- Sits under a laser head's block, takes the drawer with the cover glass, and carries the air jet and nozzle, about 1 kg.
- Datum: the beam's axis and the block's flat underside; depths run downward.
- The block has a 50 mm pilot bore and four M5 threads on a 43 mm radius, on the diagonals.
- The beam needs 26 mm clear.
- The drawer is 48 mm wide, 12 mm thick and 104 mm long. It slides in along y, 1.5 mm low, and two M4 screws at y ±45 then draw it up against a sealing face 10 mm down.
- The air jet's top lies 52 mm down. It has a 62 mm pilot and four M4 screws on a 24 mm radius, on the diagonals.
- Its air leaves a 20 mm wide slit on the +x side and must escape on the other three.
- Spatter and dust. 60 a year.

Block, glass and nozzle must share one axis, so this is a turned piece, from 6061 bar. In one chucking the lathe cuts a spigot of 49.95 mm for the block; the 62.05 mm seat for the jet is bored true to it.

The flange is 100 mm across and 10 mm thick. It holds the four M5 screws and the drawer's two M4 threads, and its underside is the sealing face. The body below is only 72 mm across, so that the M5 heads can be reached.

A slot 13.5 mm high is milled right through for the drawer: 12 mm plus the 1.5 mm it drops. Two webs, 6.5 mm thick in the middle, are left beside it and carry the nozzle.

Under a 7.5 mm floor, three gaps of 22 mm open to the room, so the 20 mm air stream can leave. The beam's bore is 26 mm above the drawer and 32 mm below it. Anodising protects the surface.

The model, in OpenSCAD:

```openscad
// Window housing. The beam's axis is z, which points up; the block's underside lies at z = -160, so a depth d in the brief is z = -160 - d.

$fn = 192;
eps = 0.01;

PITCH = 0.7;        // M4
TAP_DRILL = 3.3;    // M4
CLEAR = 5.5;        // M5
PLAY = 0.05;        // running clearance, and the diametral play of a pilot
LEAD_IN = 0.5;
BLOCK_Z = -160;
HEAD_PILOT = 50;
JET_TOP = -212;
JET_Z = -254;
WINDOW_R = 36;
WINDOW_FLANGE = 50;
JET_PILOT = 3;
DRAWER_TOP = BLOCK_Z - 10;
DRAWER_THICK = 12;
DRAWER_WIDE = 48;
DRAWER_LIFT = 1.5;
DRAWER_BOLT_SIZE = 4;
DRAWER_BOLT_Y = 45;
WINDOW_BOLT_R = 43;
JET_BOLT_SIZE = 4;
JET_BOLT_LENGTH = 45;
JET_BOLT_GRIP = JET_TOP - JET_Z - 6;
JET_BOLT_R = 24;
JET_R = 31;
GAP_WIDE = 22;
GAP_TOP = -191;
VENT_ANGLES = [90, 180, 270];

WINDOW_END = JET_TOP - JET_PILOT;
WINDOW_WAY = 26;
JET_WAY = 32;
DRAWER_SLOT = [DRAWER_WIDE + 11, DRAWER_THICK + DRAWER_LIFT, 5.5];
DRAWER_Z = DRAWER_TOP - DRAWER_SLOT[1] / 2;


module hole(d, start, end) {
    translate([0, 0, start])
        cylinder(d = d, h = end - start);
}

// Four places on a circle, on the diagonals.
module diagonals(radius) {
    for (a = [45 : 90 : 315])
        rotate([0, 0, a])
            translate([radius, 0, 0])
                children();
}

module window_blank() {
    pilot_r = (HEAD_PILOT - PLAY) / 2;
    rotate_extrude()
        polygon([
            [0, WINDOW_END],
            [WINDOW_R - 1, WINDOW_END],
            [WINDOW_R, WINDOW_END + 1],
            [WINDOW_R, DRAWER_TOP],
            [WINDOW_FLANGE - LEAD_IN, DRAWER_TOP],
            [WINDOW_FLANGE, DRAWER_TOP + LEAD_IN],
            [WINDOW_FLANGE, BLOCK_Z],
            [pilot_r, BLOCK_Z],
            [pilot_r, BLOCK_Z + 3 - LEAD_IN],
            [pilot_r - LEAD_IN, BLOCK_Z + 3],
            [0, BLOCK_Z + 3]
        ]);
}

// A fitting bore with its lead-in.
module jet_seat() {
    r = JET_R + PLAY / 2;
    rotate_extrude()
        polygon([
            [0, WINDOW_END - eps],
            [r + LEAD_IN, WINDOW_END - eps],
            [r + LEAD_IN, WINDOW_END],
            [r, WINDOW_END + LEAD_IN],
            [r, JET_TOP],
            [0, JET_TOP]
        ]);
}

module drawer_slot() {
    r = DRAWER_SLOT[2];
    translate([0, 0, DRAWER_Z])
        rotate([90, 0, 0])
            linear_extrude(2 * WINDOW_FLANGE, center = true)
                hull()
                    for (x = [-1, 1], y = [-1, 1])
                        translate([x * (DRAWER_SLOT[0] / 2 - r), y * (DRAWER_SLOT[1] / 2 - r)])
                            circle(r);
}

module vent_gaps() {
    for (a = VENT_ANGLES)
        rotate([0, 0, a])
            translate([0, -GAP_WIDE / 2, WINDOW_END - eps])
                cube([WINDOW_FLANGE, GAP_WIDE, GAP_TOP - WINDOW_END + eps]);
}

// Blind tapped holes, with the tap drill going on.
module jet_threads() {
    depth = ceil(JET_BOLT_LENGTH - JET_BOLT_GRIP + 1.5 * PITCH);
    diagonals(JET_BOLT_R) {
        hole(JET_BOLT_SIZE, JET_TOP - eps, JET_TOP + depth);
        hole(TAP_DRILL, JET_TOP - eps, JET_TOP + depth + ceil(2.5 * PITCH));
    }
}

module window_housing() {
    difference() {
        window_blank();
        hole(WINDOW_WAY, WINDOW_END - eps, BLOCK_Z + 3 + eps);
        hole(JET_WAY, WINDOW_END - eps, DRAWER_Z);
        jet_seat();
        drawer_slot();
        vent_gaps();
        diagonals(WINDOW_BOLT_R)
            hole(CLEAR, DRAWER_TOP - eps, BLOCK_Z + eps);
        jet_threads();
        for (y = [-DRAWER_BOLT_Y, DRAWER_BOLT_Y])
            translate([0, y, 0])
                hole(DRAWER_BOLT_SIZE, DRAWER_TOP - eps, BLOCK_Z + eps);
    }
}

window_housing();
```
